A small drone that cruises at 15 m/s needs a fixed vertical tail to keep it pointing forward. Yaw is controlled elsewhere. x is aft from the nose and z up from the floor, in mm.

- It stands on a stub, and is glued to it. The stub's top is at z 101.5, from x 551 to 660.5 and 7.4 thick.
- Two carbon tubes of 3 mm rise from the stub at x 592 and 624, and end at z 139.
- A rotor turns ahead of it: axis at x 468, blades 90 long, at about z 117 to 120.
- The aircraft has to fit a shelf 800 deep and 250 high.
- Side area: at least 0.0075 m².
- Side load: up to 1.5 N in a gust.
- Dry, -10 to 60 °C.
- 100 a year.

Area and rotor set the outline. The leading edge sweeps back quickly from the stub and is at about x 570 at blade height, over 11 mm behind the tips. From there it tapers to z 205, which gives about 0.0085 m² and stays well under the shelf limit.

The two tubes take the side load, so the fin is a hollow PA12 shell with a 0.8 mm skin, sintered without a mould. Glue on the stub holds it down. Its bores have 0.3 mm of play, and bear sideways on each tube at the root and again near its top, at z 134 to 139, beside the single rib. The bores run 1.5 mm past the tubes' ends, because nylon shrinks more than carbon in the cold.

Thickness goes from 7.4 mm at the root to 4.2 near the tip, and still leaves over 1 mm beside the bores at the tubes' ends.

The powder needs a way out of so narrow a part. Two slots in the root, a gap in the rib in line with one of them, and an outlet of 10 x 4.5 mm at the tip let it be rodded and blown through.

The part in CadQuery (millimetres):

```python
"""Fin."""

import math
import cadquery as cq

SKIN = 0.8  # wall of wings and tail
EDGE = 0.9  # thickness of trailing edges
FIT = 0.3  # play of a printed socket on what it takes
LEAD_IN = 0.3  # chamfer at the mouth of a socket
FIN_ROOT_Z = 101.5
FIN = [(FIN_ROOT_Z, 551, 660.5, 7.4), (107, 561, 661.5, 7.3), (116, 569, 663.3, 7), (201, 617, 682.3, 4.2), (203.8, 621, 682.5, 3.2), (205, 628, 681, 1.4)]  # z, edges, thickness


def between(a, b, share):
    return a + (b - a) * share


def plate_section(plane, nose, knee, tail, thick, wall=0.0):
    """A tail section: an elliptic nose, flat sides as far as the knee, and a wedge to the trailing edge."""
    half, blend = thick / 2 - wall, nose + min(2.2 * thick, (knee - nose) * 0.8)
    front, edge = nose + 2.6 * wall, 0.5 if wall else EDGE / 2
    back = between(knee, tail, (half - edge) / (thick / 2 - EDGE / 2))
    arc = [(blend - (blend - front) * math.sin(k * math.pi / 8), half * math.cos(k * math.pi / 8)) for k in range(9)]
    corners = [(knee, -half), (back, -edge), (back, edge), (knee, half)]
    pace = (blend - front) * math.pi / 8
    return (
        plane.spline(arc, tangents=[(-pace, 0), (pace, 0)], parameters=list(range(9)), scale=False)
        .polyline(corners, includeCurrent=True)
        .close()
        .val()
    )


def fin_section(z, nose, tail, thick, wall=0.0):
    return plate_section(cq.Workplane("XY", origin=(0, 0, z)), nose, between(nose, tail, 0.5), tail, thick, wall)


def fin(wall=0.0):
    rows = [[between(a, b, 0.2) for a, b in zip(*FIN[:2])], *FIN[1:4]] if wall else FIN
    return cq.Workplane(obj=cq.Solid.makeLoft([fin_section(*row, wall) for row in rows], True))


SPAR_ROOM = 1.5
SPAR_FLOOR = 1
RIB = 0.85
ROD_D = 3
FIN_RODS, FIN_ROD_Z = (592, 624), (84, 139)
FIN_RIBS = (FIN_ROD_Z[1] + 0.5,)
FIN_LANE = (598, 618)
FIN_OUTLET = (633, 195)
OUTLET = (10, 4.5)


def block(x, y, z):
    """A box between the limits given for each axis."""
    return cq.Workplane("XY", origin=(x[0], y[0], z[0])).box(x[1] - x[0], y[1] - y[0], z[1] - z[0], centered=False)


def lead_in(d, mouth):
    """The cone that chamfers a bore's mouth, narrowing upwards."""
    x, y, z = mouth
    return cq.Workplane(obj=cq.Solid.makeCone(d / 2 + LEAD_IN + 0.1, d / 2 - 0.1, LEAD_IN + 0.2, cq.Vector(x, y, z - 0.1)))


def about(middle, size):
    return middle - size / 2, middle + size / 2


def finished(body):
    """The piece as one solid."""
    return cq.Workplane(obj=max(body.solids().vals(), key=lambda s: s.Volume()).fix())


WIDE = (-100, 100)

# the hollow, less ribs and the rods' sockets
hollow = fin(SKIN)
for z in FIN_RIBS:
    for span in ((500, FIN_LANE[0]), (FIN_LANE[1], 700)):
        hollow = hollow.cut(block(span, WIDE, about(z, RIB)))
for x in FIN_RODS:
    for span in ((0, FIN_ROOT_Z + 5), (FIN_ROD_Z[1] - 5, FIN_ROD_Z[1] + SPAR_ROOM + SPAR_FLOOR)):
        hollow = hollow.cut(block(about(x, ROD_D + 2.2), WIDE, span))

blade = fin().cut(hollow)

rods = (
    cq.Workplane("XY", origin=(0, 0, 90))
    .pushPoints([(x, 0) for x in FIN_RODS])
    .circle((ROD_D + FIT) / 2)
    .extrude(FIN_ROD_Z[1] + SPAR_ROOM - 90)
)
blade = blade.cut(rods)
for x in FIN_RODS:
    for mouth in (FIN_ROOT_Z, FIN_ROD_Z[1] - 5):
        blade = blade.cut(lead_in(ROD_D + FIT, (x, 0, mouth)))

# for the powder: two slots in the root, and an outlet at the tip
for front, back in ((570, FIN_RODS[0] - 5), FIN_LANE):
    slot = cq.Workplane("XY", origin=((front + back) / 2, 0, FIN_ROOT_Z)).slot2D(back - front, 4.2).extrude(3)
    blade = blade.cut(slot)
outlet = cq.Workplane("XZ").center(*FIN_OUTLET).slot2D(*OUTLET).extrude(FIN[0][3])
blade = blade.cut(outlet)

result = finished(blade)
```
